Carry the drive from a belt pulley up to a hollow gear in a robot's base, round a fixed-bore cable passage. The gear's input ends in a tail of 34.97 mm diameter with a 29 mm bore and, along its last 12 mm, a flat 0.5 mm deep for set screws. Measured down from the tail's end face, a 35 × 47 × 7 mm bearing begins at 77.5 mm, the belt's middle lies at 111.5 mm, and a nylon bush blocks the way at 116.5 mm. The pulley has a 35 mm bore, set screws at 101.3 mm and a hub that stands against the bearing's inner ring. A 27 mm cable tube runs through the middle and turns slowly on its own. Speed is up to 4,400 rpm, torque at most 5.6 N m, belt pull 160 N. The bearing's inner ring must not creep. Dry, 1,000 a year.

With a 27 mm tube inside and a 35 mm bearing outside, there isn't much wall to share out. A 29 mm bore clears the tube by 1 mm a side and leaves 3 mm under the bearing. That is plenty for the torque: the shear stress is about 1.3 MPa. It is too thin for a keyway, though.

So both connections are bonded with retaining compound and backed by set screws. At the top a 43 mm socket, 12 mm deep, fits over the gear's tail, and its 4 mm wall takes two M3 threads. At the bottom a flat only 0.5 mm deep receives one of the pulley's two set screws.

The body is 38 mm and ends in a shoulder for the bearing. The journal is ground to 35.01 mm, since the belt's pull travels round the inner ring and a loose one would creep. Beyond it the shaft drops to 34.97 mm so that the pulley slides on. The ground size ends 6 mm from the shoulder, and the taper after it at 7 mm, level with the ring's face. If the ground size ran 1 mm past the bearing, a 35.00 mm pulley bore would bind about 1.3 mm short of the ring. The shaft ends 1.5 mm short of the bush. C45, turned, milled, ground and blackened.

CAD program (build123d, mm):

```python
"""J1 input shaft, drawn upside down: z = 0 is the socket's open end, 12 mm above the end face of the gear's tail, and z points down in the robot."""

import math
from collections import namedtuple
from build123d import *

J2_Z = 335
UPPER = 260  # J2 to J3
OFFSET = 15  # J3 to the line of J4
NEAR = -1
LEAD = 0.5  # lead-in chamfer
BREAK = 0.4  # chamfer on the cut edges that a hand meets
PLAY = 0.03
SNUG = 0.01  # interference of the fast inner rings on the input shafts (k5)
FLOAT = 0.5  # end room of a sliding bearing ring
PITCH = {2: 0.4, 3: 0.5, 4: 0.7, 5: 0.8, 8: 1.25, 10: 1}
SUNK_HEAD = (6.72, 2)  # ISO 10642 M3: diameter, key
DRILL_POINT = 140
FLAT = 0.5
Reducer = namedtuple("Reducer", "size ratio rated peak od flange pcd n screw body front top out "
                                "face face_pcd face_n face_screw thread shaft bore tip grams sink", defaults=(0,))
REDUCERS = {
    "J1": Reducer(25, 50, 51, 127, 110, 8, 100, 12, 4, 88, 7, 25, 15, 76, 60, 8, 5, 8, 35, 29, -32, (900, 420, 30, 380), sink=4.4),
    "J2": Reducer(25, 80, 82, 178, 108, 6, 99, 12, 4, 88, 15, 9, 35, 72, 48, 12, 5, 9, 14, 0, 23.5, (770, 430, 17, 290)),
    "J3": Reducer(17, 80, 29, 56, 76, 5, 68, 12, 3, 60, 11, 14.5, 22.5, 52, 36, 8, 4, 7.5, 14, 0, 29, (330, 200, 7, 140)),
    "J4": Reducer(14, 50, 7, 23, 62, 5, 56, 8, 3, 50, 5, 19, 9, 44, 35, 8, 3, 6, 18, 14, -31, (198, 90, 12, 94)),
    "J5": Reducer(17, 50, 11, 23, 62, 3, 56, 8, 3, 50, 8, 4, 19.5, 44, 26, 6, 3, 5, 8, 0, 11.5, (90, 100, 4, 65)),
    "J6": Reducer(17, 50, 11, 23, 71, 3, 66, 12, 2, 60, 0, 14, 13, 56, 50, 12, 3, 6, 8, 0, 0, (163, 250, 6, 55)),
}
CORD_ROOM = 2
Stage = namedtuple("Stage", "pitch width teeth drive driven plane hub", defaults=(0,))
STAGES = {
    "J1": Stage(5, 9, 75, 30, 44, 13.5, hub=7),
    "J2": Stage(5, 15, 68, 24, 26, 19.5),
    "J3": Stage(5, 9, 78, 24, 20, 22),
    "J4": Stage(3, 9, 64, 28, 30, 11, hub=4.5),
    "J5": Stage(3, 6, 118, 42, 42, 18),  # its runs pass between the reducer's screw heads
}
Htd = namedtuple("Htd", "back land tooth depth groove flange")
HTD = {
    3: Htd(0.8, 0.38, [(0.35, 1.15), (0.85, 0.6), (0.98, 0)], 1.28, 2.0, 1.2),
    5: Htd(1.17, 0.57, [(0.58, 1.94), (1.4, 1.0), (1.6, 0)], 2.16, 3.25, 1.5),
}
BELT_PLAY = 1.4
Hollow = namedtuple("Hollow", "socket body bore d od width tube collar collar_pcd shoulder end spacer")
HOLLOWS = {"J1": Hollow(43, 38, 29, 35, 47, 7, 27, 48, 40, 90 - FLOAT, 127, 25),
           "J4": Hollow(24, 19, 14, 17, 26, 5, 12, 36, 27, 121 - FLOAT, 144.5, 22)}
SOCKET = 12
SOCKET_SCREW = 3
J1_FACE = 158
J1_MOTOR_Z = 43
J2_SEAT = 52
J2_MOTOR_X = 45
ARM_TILT = 4.5
J3_SEAT = 52
ELBOW_REAR = 41
J4_FACE = -98
J5_SEAT = 47.5
J5_MOTOR_SEAT = 39
NOSE_X = 50


def outline(circles, inset=0.0, least=1.0):
    """The closed line that runs anticlockwise round circles (x, y, r); r < 0 is hollow, r = 0 a sharp corner."""
    if len(circles) == 1:
        return Pos(*circles[0][:2]) * Wire.make_circle(circles[0][2] - inset)
    normals = []
    for (x, y, r), (u, v, s) in zip(circles, circles[1:] + circles[:1]):
        a = math.atan2(v - y, u - x) - math.acos(max(-1, min(1, round((r - s) / math.hypot(u - x, v - y), 12))))
        normals.append(Vector(math.cos(a), math.sin(a)))
    arcs = []
    for k, (x, y, r) in enumerate(circles):
        a, b, radius = normals[k - 1], normals[k], r - inset
        kept = radius if radius * r > 0 and abs(radius) >= least else math.copysign(least, r) if r else 0
        centre = Vector(x, y) + ((a + b) * ((radius - kept) / (1 + a.dot(b))) if kept != radius else Vector())
        turn = (math.atan2(b.Y, b.X) - math.atan2(a.Y, a.X)) % math.tau - (math.tau if r < 0 else 0)
        arcs.append([centre + n * kept for n in (a, a.rotate(Axis.Z, math.degrees(turn / 2)), b)])
    edges = []
    for (a, middle, b), (c, _, _) in zip(arcs, arcs[1:] + arcs[:1]):
        edges += [Edge.make_three_point_arc(a, middle, b)] if a != b else []
        edges += [Edge.make_line(b, c)] if b != c else []
    return Wire(edges)


def frame_of(x0, x1, y0, y1, r):
    return [(x0 + r, y0 + r, r), (x1 - r, y0 + r, r), (x1 - r, y1 - r, r), (x0 + r, y1 - r, r)]


def slab(circles, levels, plane=Plane.XY):
    """The solid through an outline at several (height, inset); a level may bring an outline of its own."""
    return Solid.make_loft([plane.offset(h) * outline((*own, circles)[0], inset) for h, inset, *own in levels], ruled=True)


def rod(d, z0, z1, at=Location()):
    return at * Solid.make_cylinder(d / 2, abs(z1 - z0), Plane.XY.offset(min(z0, z1)))


def lathe(profile, at=Location()):
    return at * Solid.revolve(Face(Wire.make_polygon([(r, 0, z) for r, z in profile])), 360, Axis.Z)


def on(side, x=0.0, z=0.0, level=0.0):
    """A place on the near or far side of a link, its z pointing outward."""
    return Plane((x, side * level, z), (1, 0, 0), (0, side, 0)).location


def up(z):
    return Pos(0, 0, z)


def tan(angle):
    return math.tan(math.radians(angle))


REAR = Plane((0, 0, 0), (0, 0, 1), (1, 0, 0))  # looks rearward; its x is the link's z
FRONT = Plane((0, 0, 0), (0, 0, 1), (-1, 0, 0))


def rear(x, z=0.0):
    return REAR.location * Pos(z, 0, x)


def front(x, z=0.0):
    return FRONT.location * Pos(z, 0, -x)


Facing = namedtuple("Facing", "name at spigot")
Bore = namedtuple("Bore", "name at d depth cored fit", defaults=(0, False))
LeadIn = namedtuple("LeadIn", "name at d")
EdgeBreak = namedtuple("EdgeBreak", "name at circles")  # round the outline of a face
RimBreak = namedtuple("RimBreak", "name places d angle", defaults=(90,))  # round the mouths of holes or spot faces
Pocket = namedtuple("Pocket", "name at circles depth band tool")
Groove = namedtuple("Groove", "name at r width depth start end corner", defaults=(0,))
Sunk = namedtuple("Sunk", "name places d depth")
Countersunk = namedtuple("Countersunk", "name places d depth")
Reamed = namedtuple("Reamed", "name places d depth")
Tapped = namedtuple("Tapped", "name places d depth")
CLEARWAY = 260  # a tool's way in


def drill_for(cut):
    """Diameter and full depth of the drill that goes ahead of a tap or a reamer."""
    if isinstance(cut, Tapped):
        return round(cut.d - PITCH[cut.d], 2), cut.depth + 1.6 * PITCH[cut.d]
    return (round(cut.d - 0.2, 1), cut.depth + 0.6) if isinstance(cut, Reamed) else (cut.d, cut.depth)


def swept(cut):
    """The room that the tools of one feature sweep."""
    if isinstance(cut, Facing):
        return [lathe([(cut.spigot / 2, 0), (CLEARWAY, 0), (CLEARWAY, 30), (cut.spigot / 2, 30)], cut.at)]
    if isinstance(cut, Bore):
        return [rod(cut.d, -cut.depth, CLEARWAY, cut.at)]
    if isinstance(cut, LeadIn):
        return [lathe([(0, -LEAD - 0.5), (cut.d / 2 - 0.5, -LEAD - 0.5), (cut.d / 2 + LEAD + 1, 1), (0, 1)], cut.at)]
    if isinstance(cut, EdgeBreak):
        band = slab(cut.circles, [(-BREAK - 1, -2), (1, -2)])
        return [cut.at * (band - slab(cut.circles, [(-BREAK - 1.5, -1.5), (1.5, BREAK + 1.5)]))]
    if isinstance(cut, RimBreak):
        rim, flare = cut.d / 2 + BREAK, tan(cut.angle / 2)
        return [lathe([(0, -1), (rim - flare, -1), (rim + flare, 1), (0, 1)], at) for at in cut.places]
    if isinstance(cut, Pocket):
        return [cut.at * slab(cut.circles, [(-cut.depth, 0), (CLEARWAY, 0)])]
    if isinstance(cut, Groove):
        half, ends = cut.width / 2, (0, cut.end - cut.start)
        floor = [(way * (half - cut.corner), cut.corner - cut.depth, cut.corner) for way in (-1, 1)]
        section = Plane.XZ * Face(outline([*floor, (half, 3, 0), (-half, 3, 0)]))
        arc = Solid.revolve(Pos(cut.r, 0, 0) * section, ends[1], Axis.Z)
        if ends[1] < 360:
            cutter = Solid.revolve(Plane.XZ * Face(outline([(0, -cut.depth, 0), floor[1], (half, 3, 0), (0, 3, 0)])), 360, Axis.Z)
            arc = arc.fuse(*[Rot(0, 0, turn) * Pos(cut.r, 0, 0) * cutter for turn in ends])
        return [cut.at * Rot(0, 0, cut.start) * arc]
    if isinstance(cut, Sunk):
        return [rod(cut.d, -cut.depth, 8, at) for at in cut.places]
    if isinstance(cut, Countersunk):
        r, head = cut.d / 2, SUNK_HEAD[0] / 2
        return [lathe([(0, 0), (head, 0), (r, r - head), (r, -cut.depth), (0, -cut.depth)], at) for at in cut.places]
    d, depth = drill_for(cut)
    step = [(cut.d / 2, -cut.depth), (d / 2, -cut.depth)] if d < cut.d else []
    hole = lathe([(0, 3), (cut.d / 2, 3), *step, (d / 2, -depth), (0, -depth - d / 2 / tan(DRILL_POINT / 2))])
    return [at * hole for at in cut.places]


def centres(stage):
    """Distance between the pulleys at which the belt is taut."""
    r1, r2 = (n * stage.pitch / math.tau for n in (stage.drive, stage.driven))
    c = stage.pitch * stage.teeth / 2
    for _ in range(12):
        a = math.asin((r1 - r2) / c)
        c = (stage.pitch * stage.teeth - r1 * (math.pi + 2 * a) - r2 * (math.pi - 2 * a)) / (2 * math.cos(a))
    return c


CENTRES = {joint: centres(stage) for joint, stage in STAGES.items()}
R1, R2, R3, R4, R5, R6 = REDUCERS.values()
J2_MOTOR_Z = J2_Z - math.sqrt(CENTRES["J2"] ** 2 - J2_MOTOR_X**2)
J4_MOTOR_Z = OFFSET - CENTRES["J4"]
OVAL = up(UPPER) * Rot(0, 90 - ARM_TILT, 0)  # in the upper arm: x runs from J3 to the J3 motor
MOTOR = {
    "J1": Pos(CENTRES["J1"], 0, J1_MOTOR_Z) * Rot(0, 180, 0),
    "J2": on(NEAR, J2_MOTOR_X, J2_MOTOR_Z, J2_SEAT) * Rot(0, 0, 90),
    "J3": OVAL * on(NEAR, CENTRES["J3"], 0, J3_SEAT) * Rot(0, 0, 180),
    "J4": rear(ELBOW_REAR, J4_MOTOR_Z),
    "J5": on(NEAR, CENTRES["J5"], 0, J5_MOTOR_SEAT) * Rot(0, 0, 180),
    "J6": front(R6.top - R6.flange - NOSE_X),
}
REDUCER = {
    "J1": up(J1_FACE + R1.out),
    "J2": on(NEAR, 0, J2_Z, J2_SEAT),
    "J3": on(NEAR, 0, UPPER, J3_SEAT),
    "J4": front(J4_FACE - R4.out, OFFSET),
    "J5": on(NEAR, 0, 0, J5_SEAT),
    "J6": rear(-NOSE_X - R6.flange),
}
Turned = namedtuple("Turned", "outside bore cuts grooves", defaults=((),))


def broken(steps):
    """A contour as (radius, z), with its corners chamfered; an end point's chamfer meets the end face."""
    points, ways = [], [Vector(d / 2, z) for d, z, *_ in steps]
    for k, (d, z, *edge) in enumerate(steps):
        here = ways[k]
        towards = [(ways[j] - here).normalized() if 0 <= j < len(ways) else Vector(math.copysign(1, -edge[0]) if edge else 0, 0)
                   for j in (k - 1, k + 1)]
        points += [tuple(here + way * abs(edge[0]))[:2] for way in towards] if edge else [(d / 2, z)]
    return points


def cord_groove(d, z):
    half = CORD_ROOM / 2
    return lathe([(d / 2, z - half), (d / 2 + 2, z - half), (d / 2 + 2, z + half), (d / 2, z + half)])


def belt_plane(joint):
    """How far the belt lies from the open end of a hollow input shaft."""
    return abs((REDUCER[joint].inverse() * MOTOR[joint] * up(STAGES[joint].plane)).position.Z - REDUCERS[joint].tip - SOCKET)


def input_shaft(joint):
    h, seat = HOLLOWS[joint], REDUCERS[joint].shaft
    across_it, hub = Rot(0, 90, 0), belt_plane(joint) - pulley_hub(STAGES[joint])
    return Turned(
        [(h.socket, 0, LEAD), (h.socket, SOCKET + 3), (h.body, SOCKET + 9), (h.body, h.shoulder), (h.d + SNUG, h.shoulder),
         (h.d + SNUG, h.shoulder + h.width - 1), (h.d - PLAY, h.shoulder + h.width), (h.d - PLAY, h.end, LEAD)],  # the pulley reaches the ring
        [(seat, 0, -LEAD), (seat, SOCKET), (h.bore, SOCKET), (h.bore, h.end, -LEAD)],
        [Tapped("set screws", [up(z) * across_it * up(h.socket / 2) for z in SOCKET_SCREWS], SOCKET_SCREW, (h.socket - seat) / 2 + 1.5),
         Pocket("flat for the pulley", up(hub) * across_it * up(h.d / 2), frame_of(-3.5, 3.5, -12, 12, 3), FLAT, 5, 5)])


SOCKET_SCREWS = (3.5, 8.5)


def pulley_hub(stage):
    """From the belt's middle to the middle of a pulley's hub."""
    return (stage.width + BELT_PLAY + stage.hub) / 2 + HTD[stage.pitch].flange


shape = input_shaft("J1")

with BuildPart() as piece:
    with BuildSketch(Plane.XZ):
        Polygon(*broken(shape.outside), *broken(shape.bore)[::-1], align=None)
    revolve(axis=Axis.Z)
    for d, z in shape.grooves:
        add(cord_groove(d, z), mode=Mode.SUBTRACT)
    for cut in shape.cuts:
        add(swept(cut), mode=Mode.SUBTRACT)

result = piece.part
```
